A bicycle's seatstay is a plain tube, but at the rear axle it has to end on a flat dropout plate. This piece makes the change.

Datum: the cut end of the stay, on its centre line, measured towards the axle.

- Stay: 14 mm outside, 11.6 bore. The piece must close it.
- Dropout: 5 mm thick, lying at 6.2 degrees to the stay. Its tang reaches up to 13 mm from the datum.
- At 24 mm, the plate's inner face is 4 mm to the wheel's side of the centre line and its outer face 1 mm beyond it.
- The chain runs close by on the wheel's side: over the last 20 mm, nothing may stand further in than the plate's inner face.
- Load: 870 N along the stay.
- Salt and mud.
- The same piece serves left and right: 20,000 a year.

At 20,000 a year this is a cold-headed slug of C10C, a soft steel that also brazes well. Heading gives the round shape: a spigot 11.4 in diameter and 8 long, which leaves 0.1 mm a side for brass in the stay, then a shoulder that meets the stay's 14 mm outside, and a taper to a domed end of 10.6 at 24 mm.

Milling does the rest, square to the dropout and so tilted 6.2 degrees to the piece. A notch 11 mm long leaves only the outer part, which laps the plate's outer face with 0.1 mm for brass. A flat then carries the plate's inner face on for the 20 mm asked for. A cut that stopped at 20 mm in a 4 mm corner radius would be true for only 16 mm from the end, and leave steel up to 4 mm too far in. So the cut runs to 21 mm from the end and finishes in a 1 mm radius; that still leaves 2 mm of full rim at the shoulder.

The smallest section, at the root of the notch, is about 31 mm², and 870 / 31 = 28 MPa of direct stress. But the middle of that section lies 3.8 mm outside the stay's centre line, so the load bends it too: 870 x 3.8 = 3,300 N mm, on a section modulus of 13.8 mm³, is 240 MPa. Less the direct stress, the outer skin sees about 210 MPa, and C10C softened by brazing yields at about 200. The lap alone is not enough.

So the brass must also fill the 0.3 mm between the tang's end and the notch's floor. That adds 5 x 8.3 = 41 mm² close to the centre line. The direct stress falls to 870 / 72 = 12 MPa, and with the middle now 1.5 mm off and a modulus of 99 mm³, bending adds 13: 25 MPa in all. Brazed so, soft steel is enough.

CAD program (CadQuery, mm):

```python
"""Stay tip. Notched for the dropout's tang, and flush with its inner face for the 20 mm from the end that the chain needs."""

import cadquery as cq
from math import atan2, cos, degrees, radians, sin

SEAT_ANGLE = 71.5
STAY_ANGLE = 130.5
REAR_AXLE = cq.Vector(474, 0, 74)
REAR_HUB = 130
END_T = 5
PIN_PLAY = 0.2
SEAT_D = 28
STAY_D = 14
STAY_WALL = 1.2
STAY_ON_SEAT = 458
STAY_SCALLOP = 2
STAY_GAP = 44
TANG_L = 11
TIP_L, TIP_D, TIP_SPIGOT, TIP_OUT, FLUSH_L = 24, 10.6, 8, 4, 20
RING_D = 45


def toward(angle):
    """Unit vector in the frame's plane, so many degrees up from +x."""
    return cq.Vector(cos(radians(angle)), 0, sin(radians(angle)))


CRANK = cq.Vector(0, 0, RING_D / 2)
STAY_FOOT = REAR_AXLE + toward(STAY_ANGLE) * STAY_GAP
STAY_RUN = (STAY_FOOT - (CRANK + toward(SEAT_ANGLE) * STAY_ON_SEAT)).Length
STAY_Y = (SEAT_D + STAY_D) / 2 - STAY_SCALLOP
STAY_SPLAY = degrees(atan2(REAR_HUB / 2 + TIP_OUT - STAY_Y, STAY_RUN))

SPIGOT_R = (STAY_D - PIN_PLAY) / 2 - STAY_WALL
TIP = [(0, -TIP_SPIGOT), (SPIGOT_R, -TIP_SPIGOT), (SPIGOT_R, 0), (STAY_D / 2, 0), (TIP_D / 2, TIP_L), (0, TIP_L)]
TIP_SEAT = END_T - TIP_OUT + 0.1  # z runs along the dropout, x outward

profile = (
    cq.Sketch()
    .polygon(TIP + TIP[:1])
    .vertices(cq.selectors.NearestToPointSelector((SPIGOT_R, -TIP_SPIGOT, 0)))
    .fillet(0.5)
    .reset()
    .vertices(cq.selectors.NearestToPointSelector((TIP_D / 2, TIP_L, 0)))
    .fillet(5)
    .reset()
)

notch = (
    cq.Workplane("XZ", origin=(0, 0, TIP_L))
    .transformed(rotate=(0, 0, STAY_SPLAY))
    .moveTo(TIP_SEAT, 2)
    .lineTo(TIP_SEAT, -TANG_L)
    .lineTo(-TIP_OUT, -TANG_L)
    .lineTo(-TIP_OUT, -FLUSH_L)
    .tangentArcPoint((-TIP_OUT - 1, -FLUSH_L - 1), relative=False)  # the corner lies beyond the flush length
    .lineTo(-STAY_D, -FLUSH_L - 1)
    .lineTo(-STAY_D, 2)
    .close()
    .extrude(STAY_D, both=True)
)

result = (
    cq.Workplane("XZ")
    .placeSketch(profile)
    .revolve(360, (0, 0, 0), (0, 1, 0))
    .cut(notch)
)
```
